We need the lower half of a light sensor's housing for a construction toy, 20,000 a year. It plugs into a block beside it and carries the sensor's board.

Datum: the housing's centre, with z = 0 at the underside of its 20 × 20 mm place between other blocks.
- Neighbour at x = +10: a socket 6.97 mm square, centred at y = -5, z = 5, for our standard stud, 7 mm square and 4.5 mm long. Pulling it out may take 50 N.
- Above: a polycarbonate window cap, 19.9 mm square with 1.1 mm walls, open downward. Its rim ends at z = 10, and it must never come off.
- Board: 17.2 mm square, underside at z = 12; the cap holds it down.
- Cable: leaves downward at x = -4. Its soft strain relief has a neck of 5.8 × 3.2 mm, long side along y, for a 1.4 mm wall.

Dry indoor use, by children.

The cap must stay on for good and is polycarbonate, so the base is moulded in PC too and the two are welded ultrasonically. A ridge 0.5 mm wide and 0.3 mm high runs round the shoulder at z = 10, under the middle of the cap's wall, and melts into the seam.

Inside it a tongue 17.54 mm square rises 2 mm. It locates the cap with 0.08 mm on each side, which also takes the melt, and its top is the board's seat at z = 12.

The stud is moulded on the side at y = -5, z = 5. It is hollow, so it doesn't sink, and 0.03 mm wider than the socket. Four slides form the sides and the stud; the core hollows the cup from above and leaves a 1.4 mm floor.

The cable's slot in that floor is 5.6 × 3 mm, 0.2 mm smaller than the relief's neck, which it squeezes.

The model, in build123d:

```python
"""Sensor base. White cup with a stud on its side. A tongue locates the cap, on whose rim the shoulder's energy director melts"""

from functools import cache
from build123d import *

X = Vector(1, 0, 0)
Z = Vector(0, 0, 1)
DRAFT = 0.6
CELL = 10
MODULE = 2 * CELL
GAP = 0.05  # each face lies this far inside the grid, so that rows close up
BLOCK = MODULE - 2 * GAP
EDGE_R = 0.5
STUD, STUD_H, STUD_BORE, STUD_R, LEAD_IN = 7, 4.5, 3.8, 0.5, 0.3
GRIP_L = 2.8
MID = CELL / 2
DIRECTOR_W, DIRECTOR_H, DIRECTOR_SLOPE = 0.5, 0.3, 30
SEAM_PLAY = 0.08
EYE_R = 0.8
BACK_T = 1.4
CAP_WALL = 1.1
TONGUE_T = 1.1
TONGUE_H = 2
SENSOR_BOARD_Z, SENSOR_PAD_X = CELL + TONGUE_H, -4
BUSHING_NECK = (5.6, 3)


def facing(origin, x_dir, z_dir):
    return Plane(origin, x_dir=x_dir, z_dir=z_dir)


def stand(origin, x_dir=X, z_dir=Z):
    return Location(facing(origin, x_dir, z_dir))


def level(z):
    return Plane.XY.offset(z)


@cache
def stud():
    """Hollow square stud on z = 0."""
    with BuildPart() as part:
        with BuildSketch():
            RectangleRounded(STUD, STUD, STUD_R)
        extrude(amount=STUD_H)
        tip = part.faces().sort_by(Axis.Z)[-1]
        chamfer(tip.edges(), LEAD_IN - GAP, STUD_H - GRIP_L, reference=tip)
        with BuildSketch(level(STUD_H)):
            Rectangle(STUD_BORE, STUD_BORE)
        extrude(amount=-STUD_H, taper=1, mode=Mode.SUBTRACT)
    return part.part


def stud_on(point, way):
    return stand(point, Z if abs(way.X) else X, way) * stud()


def director(size, z):
    """The energy director of an ultrasonic seam: a square ridge of this outer size on z."""
    with BuildPart() as ridge:
        with BuildSketch(level(z)):
            RectangleRounded(size, size, EYE_R)
        extrude(amount=DIRECTOR_H, taper=DIRECTOR_SLOPE)
        with BuildSketch(level(z)):
            RectangleRounded(size - 2 * DIRECTOR_W, size - 2 * DIRECTOR_W, EYE_R - DIRECTOR_W)
        extrude(amount=DIRECTOR_H, taper=-DIRECTOR_SLOPE, mode=Mode.SUBTRACT)
    return ridge.part


tongue, peg = BLOCK - 2 * (CAP_WALL + SEAM_PLAY), stud_on((BLOCK / 2, -MID, MID), X)
ridge = director(BLOCK - CAP_WALL + DIRECTOR_W, CELL)
with BuildPart() as base:
    with BuildSketch(level(GAP)):
        RectangleRounded(BLOCK, BLOCK, EDGE_R)
    extrude(amount=CELL - GAP)
    with BuildSketch(level(CELL)):
        Rectangle(tongue, tongue)
    extrude(amount=TONGUE_H, taper=DRAFT)
    chamfer(base.faces().sort_by(Axis.Z)[-1].edges(), LEAD_IN)
    with BuildSketch(level(SENSOR_BOARD_Z)):
        RectangleRounded(tongue - 2 * TONGUE_T, tongue - 2 * TONGUE_T, EDGE_R)
    extrude(amount=GAP + BACK_T - SENSOR_BOARD_Z, taper=DRAFT, mode=Mode.SUBTRACT)
    with BuildSketch():
        with Locations((SENSOR_PAD_X, 0)):
            SlotOverall(*BUSHING_NECK, rotation=90)
    extrude(amount=MID, mode=Mode.SUBTRACT)
    add([ridge, peg])

result = base.part
```
